Fast first wheel in a servo's gear train, carried by a small steel pinion that turns on a pin. Height zero is the wheel's seat level.

- Driven by a brass pinion of 10 teeth, module 0.3, 20°, profile shift +0.35, 8.7 mm away, spanning −0.4 to 1.3. Ratio 4.8:1.
- The steel pinion's end reaches from 0 to 1.0: ten stubs of module 0.3 teeth, 3.4 mm over the tips, 2.46 mm at the roots. The wheel must turn with it, without play.
- A fixed boss lies at −0.05, and another gear turns from 1.5 up.
- On its way down the pin it passes a post 7.5 mm from the axis.
- 3.3 mN·m at the driving pinion, 3,125 rpm, greased; low noise wanted.
- Yearly need: 200,000.

At 3.3 / 1.5 = 2.2 N of tooth force, strength isn't the issue; noise and price are. Moulded acetal suits both, and a 1.0 mm face is enough: about 2.2 / (1.0 × 0.3 × 0.4) = 18 MPa at the root.

The ratio gives 48 teeth, shifted in by 0.35 modules to suit the pinion. The tip radius is 7.4 mm and just passes the post. Each tooth is 0.04 mm thin, because moulded teeth vary more than cut ones.

The hole copies the pinion's stub teeth, drawn 0.06 mm tight, so torque passes tooth to tooth and not by friction, which acetal would lose by creep. The plastic enters on the axis through a diaphragm kept within the 2.6 mm that is drilled out later, so the wheel shrinks round. The plastic parts round the ten core teeth that form the hole and leaves a short weld line behind each, evenly spread. Drilling the middle out to 2.6 mm removes the gate and clears the stubs' roots.

CAD program (CadQuery, mm):

```python
"""Gear A. The acetal wheel; its toothed hole is pressed on the steel pinion, and its middle is drilled out with the gate."""

from math import acos, asin, atan, cos, hypot, pi, radians, sin, sqrt, tan
import cadquery as cq

# Each stage: module, pinion teeth, wheel teeth, shift
STAGE_1 = (0.3, 10, 48, 0.35)
STAGE_2 = (0.3, 10, 50, 0.35)  # the steel pinion, and the next wheel, which it drives
PRESSURE_ANGLE = 20
TOOTH_DEPTH = 2.25
ROOT_FILLET = 0.38
THINNING = 0.01
MOULDED_THINNING = 0.04
A_FACE = 1.0
A_SHANK_D = 3.4
A_GRIP = 0.06
A_GATE_D = 2.6


def tip_radius(module, teeth, shift):
    return module * (teeth / 2 + 1 + shift)


def toothed(module, teeth, shift, thinning=THINNING):
    """An involute spur gear's outline, with a tooth on +X and a fillet at each root."""
    angle, fillet_r = radians(PRESSURE_ANGLE), ROOT_FILLET * module
    base, tip = module * teeth / 2 * cos(angle), tip_radius(module, teeth, shift)
    root = tip - TOOTH_DEPTH * module

    def half_angle(r):
        roll = acos(min(base / r, 1))
        return (pi / 2 + 2 * shift * tan(angle) - thinning / module) / teeth + tan(angle) - angle - tan(roll) + roll

    # The fillet meets the flank at its foot, on the involute or on the radial line under the base circle, and the root circle at its toe
    foot = sqrt(root * (root + 2 * fillet_r))
    spread = asin(fillet_r / (root + fillet_r))
    if foot > base:
        unwound = sqrt((root + fillet_r) ** 2 - base ** 2)
        foot, spread = hypot(base, unwound - fillet_r), atan(unwound / base) - atan((unwound - fillet_r) / base)
    start = max(base, foot)
    corners = [(root, half_angle(foot) + spread), *((r, half_angle(r)) for r in (foot, start, (start + tip) / 2, tip))]

    outline, pitch = cq.Workplane("XY"), 2 * pi / teeth
    for k in range(teeth):
        up, down = [
            [(r * cos(k * pitch + side * turn), r * sin(k * pitch + side * turn)) for r, turn in corners]
            for side in (-1, 1)
        ]
        outline = outline.lineTo(*up[0]) if k else outline.moveTo(*up[0])
        outline = outline.radiusArc(up[1], fillet_r)
        if foot < base:
            outline = outline.lineTo(*up[2])
        outline = outline.threePointArc(up[3], up[4]).lineTo(*down[4]).threePointArc(down[3], down[2])
        if foot < base:
            outline = outline.lineTo(*down[1])
        outline = outline.radiusArc(down[0], fillet_r)
    return outline.close()


def wheel(stage, thinning=THINNING):
    module, _, teeth, shift = stage
    return toothed(module, teeth, -shift, thinning)


def pinion(stage, thinning=THINNING):
    module, teeth, _, shift = stage
    return toothed(module, teeth, shift, thinning)


def gear_a_shank(length, grip=0.0):
    """The pinion's teeth, turned down to stubs; less the grip, the hole in the wheel."""
    turned = cq.Workplane("XY").circle((A_SHANK_D - grip) / 2).extrude(length)
    return pinion(STAGE_2, THINNING + grip).extrude(length).intersect(turned)


hole = gear_a_shank(A_FACE, A_GRIP)
gate = cq.Workplane("XY").circle(A_GATE_D / 2).extrude(A_FACE)

result = wheel(STAGE_1, MOULDED_THINNING).extrude(A_FACE).cut(hole).cut(gate)
```
